- Holds the shaft seal of a robot's tool flange, just behind the flange.
- Datum: the tool face, heights measured toward the robot.
- Flange: a rim of 160 mm up to height 9, then a neck of 148 mm that turns at up to 260°/s. The neck is cylindrical up to height 14.
- Seal: 148 x 168 x 8 mm, pressed in from the tool's side. Its open side, with the lip, faces the tool, to keep the dirt out.
- Carrier: the nose of a reducer, 150 mm across, from height 23 to 43. A preloaded bearing sits right under it, and the nose must not be squeezed.
- Screw heads end at height 35, out to a radius of 90.5.
- Outside diameter: 190 mm at most.
- No load but the seal's drag; dust and tyre dirt outside, grease inside.
- Needed: 600 a year.

A press fit would be the quick way to hold this ring, but it would squeeze the nose and change the bearing's preload. So the bore is 150.04 mm and slides on. Three M4 set screws at 120° hold it, and the seal's drag is all they resist. But they too press on the nose, right over the bearing: at their usual 2 Nm with 2.5 kN each. So they are tightened to 0.3 Nm only, and thread locker keeps them there. That makes 0.3 Nm / (0.2 x 4 mm) = 375 N each. With a friction of 0.15 the three hold 169 N at the nose, or 12.7 Nm, against a drag of about 3.4 Nm (0.1 N per mm of lip).

It is turned from C45 tube. The seal's seat, 168 mm and 8 mm deep, and the bore that centres the ring are cut in one chucking, so the lip runs true to the joint.

The ring stands from height 10 to 33: 1 mm off the flange's rim and 2 mm off the screw heads. That gives 10 mm of overlap on the nose, with the set screws in its middle. The lip then runs at about height 12.4, on the cylindrical part of the neck.

The outside is 184 mm, which leaves 17 mm of wall for the set screws' threads.

CAD program (FreeCAD, mm):

```python
"""Seal ring. z = 0 is its face toward the tool, at height 10 from the tool face; z runs toward the robot."""

import FreeCAD as App
import Part
from FreeCAD import Vector

FIT = 0.04
J6_REDUCER_NOSE = 75
BARREL_R = 92
SEAL_RING_H = 23
SEAL_RING_BORE = 2 * J6_REDUCER_NOSE + FIT  # it slides on, so that the main bearing under the reducer's nose keeps its preload
SEAL_RING_PROFILE = [(84.6, 0), (BARREL_R - 1, 0), (BARREL_R, 1), (BARREL_R, SEAL_RING_H - 1), (BARREL_R - 1, SEAL_RING_H), (75.6, SEAL_RING_H), (SEAL_RING_BORE / 2, SEAL_RING_H - 0.6), (SEAL_RING_BORE / 2, 8), (84, 8), (84, 0.6)]


def turned(profile):
    """A profile of (radius, level), revolved."""
    points = [Vector(r, 0, z) for r, z in profile]
    face = Part.Face(Part.makePolygon(points + points[:1]))
    return face.revolve(Vector(0, 0, 0), Vector(0, 0, 1), 360)


# set screws
SEAL_RING_HOLES = [
    Part.makeCylinder(4 / 2, 19 + 0.5, Vector(BARREL_R - 19, 0, SEAL_RING_H - 5), Vector(1, 0, 0)).rotated(Vector(0, 0, 0), Vector(0, 0, 1), a)
    for a in (30, 150, 270)
]

seal_ring = turned(SEAL_RING_PROFILE).cut(SEAL_RING_HOLES)

result = seal_ring
Part.show(result)
```
